- This vertical shaft takes the main drive from a crown wheel and divides it between a mitre gear (table) and a splined shaft above (hob).
- Heights from its lower end:
  - crown wheel, bore 45 mm: 0 to 50
  - ball bearings 45 x 85 x 19: 50 to 69 and 261 to 280
  - mitre gear, bore 45 mm: 280 to 332, its upper face in a recess 60 mm across
  - splined coupling sleeve, 8 x 46 x 54: 470 to 590; the next shaft begins at 530
- Both gears push toward the bearings between them, whose outer rings stand on housing shoulders.
- At 380 the teeth of a crossing gear come within 40 mm of the axis.
- A shear pin ahead of the 17/51 bevel pair limits torque to 265 x 3 = 795 N m. Speed to about 500 rpm.
- Oil mist; 60 a year.

795 N m through a 45 mm bore calls for a strong steel, so the shaft is turned from 42CrMo4, with ground seats.

The crown wheel passes all the power and has two opposite keys. They carry 795 / 0.0225 = 35.3 kN on 2 x 31 x 3.5 mm, or 163 MPa; one key alone would see 326 MPa. The mitre gear takes only the table's share and has one. The weakest section lies between the crown wheel's two keyways: a core of 34 mm, at 103 MPa in torsion.

Above the mitre gear the shaft grows to 58 mm. This shoulder fits the gear's 60 mm recess, hangs the shaft on the gear, and carries the coupling sleeve on its upper end. It clears the crossing teeth by 11 mm.

Between the bearings the diameter is 44 mm, so only the seats need grinding. Under the spline a 42 mm neck lets the cutter run out. An M12 thread in the lower end holds the crown wheel by a washer.

The model, in FreeCAD:

```python
"""King shaft."""

import math

import FreeCAD as App
import Part
from FreeCAD import Vector

PX, PZ = Vector(1, 0, 0), Vector(0, 0, 1)
TIGHT = 0.015
RUN = 0.06
RELIEF = (2, 0.3)
SPEED_Z = 450
CROWN_BACK = 90
MITRE_BACK = 100
CROWN_TOE = 40
MITRE_TOE = 48
MITRE_KEY = 74
MUFF_Z = (960, 1080)
DIFF_Z = 870
LARGE_SPLINE = (46, 54, 9)
LARGE_NECK = 42
# DIN 6885: width, depth in the shaft, and the length used here.
KEY_SIZE = (14, 5.5, 45)


def mid(span):
    return sum(span) / 2


def revolved(profile):
    """A profile of (radius, z) turned about z."""
    points = [Vector(r, 0, z) for r, z in profile]
    section = Part.Face(Part.makePolygon(points + points[:1]))
    return section.revolve(Vector(), PZ, 360)


def keyseat(d, middle):
    width, depth, length = KEY_SIZE
    x, r = d / 2 - depth, width / 2
    low, high = middle - length / 2 + r, middle + length / 2 - r
    seat = Part.Wire([
        Part.makeLine(Vector(x, r, low), Vector(x, r, high)),
        Part.Arc(Vector(x, r, high), Vector(x, 0, high + r), Vector(x, -r, high)).toShape(),
        Part.makeLine(Vector(x, -r, high), Vector(x, -r, low)),
        Part.Arc(Vector(x, -r, low), Vector(x, 0, low - r), Vector(x, r, low)).toShape(),
    ])
    return Part.Face(seat).extrude(PX * (depth + 1))


def splined(size, span, play):
    """ISO 14 straight-sided spline of eight teeth, centred on its tips; a shaft has the play taken off, and flat roots."""
    minor, major, width = (v - play for v in size)
    start, end = span
    half = width / 2
    root = minor / 2 * math.cos(math.radians(22.5))
    corner = minor / 2 * math.sin(math.radians(22.5))
    tip = math.sqrt((major / 2) ** 2 - half ** 2)
    tooth = [
        Part.makeLine(Vector(root, -corner, start), Vector(root, -half, start)),
        Part.makeLine(Vector(root, -half, start), Vector(tip, -half, start)),
        Part.Arc(Vector(tip, -half, start), Vector(major / 2, 0, start), Vector(tip, half, start)).toShape(),
        Part.makeLine(Vector(tip, half, start), Vector(root, half, start)),
        Part.makeLine(Vector(root, half, start), Vector(root, corner, start)),
    ]
    section = Part.Wire([e.rotated(Vector(), PZ, 45 * i) for i in range(8) for e in tooth])
    return Part.Face(section).extrude(PZ * (end - start))


foot = SPEED_Z + CROWN_TOE
shoulder = DIFF_Z - MITRE_TOE
fit = (45 + TIGHT) / 2
edge = 1

# The fits are ground: there is a relief for the wheel where one meets a shoulder.
width, depth = RELIEF
relief = 45 / 2 - depth
shaft = revolved([
    (0, foot),
    (fit - edge, foot),
    (fit, foot + edge),
    (fit, SPEED_Z + CROWN_BACK + 19),
    (44 / 2, SPEED_Z + CROWN_BACK + 19),
    (44 / 2, DIFF_Z - MITRE_BACK - 19),
    (fit, DIFF_Z - MITRE_BACK - 19),
    (fit, shoulder - width),
    (relief, shoulder - width),
    (relief, shoulder),
    (58 / 2, shoulder),
    (58 / 2, MUFF_Z[0]),
    (LARGE_NECK / 2, MUFF_Z[0]),
    (LARGE_NECK / 2, MUFF_Z[0] + 16),
    (0, MUFF_Z[0] + 16),
])
shaft = shaft.fuse(splined(LARGE_SPLINE, (MUFF_Z[0] + 14, mid(MUFF_Z)), RUN)).removeSplitter()

speed_seat = keyseat(45, SPEED_Z + 65)
shaft = shaft.cut([
    keyseat(45, DIFF_Z - MITRE_KEY),
    speed_seat,
    speed_seat.rotated(Vector(), PZ, 180),
    # The tapped hole for the screw of an end washer.
    Part.makeCylinder(12 / 2, 27, Vector(0, 0, foot)),
])

# The features are dimensioned in the machine's frame; the piece's origin is at SPEED_Z.
result = shaft.translated(Vector(0, 0, -SPEED_Z))
Part.show(result)
```
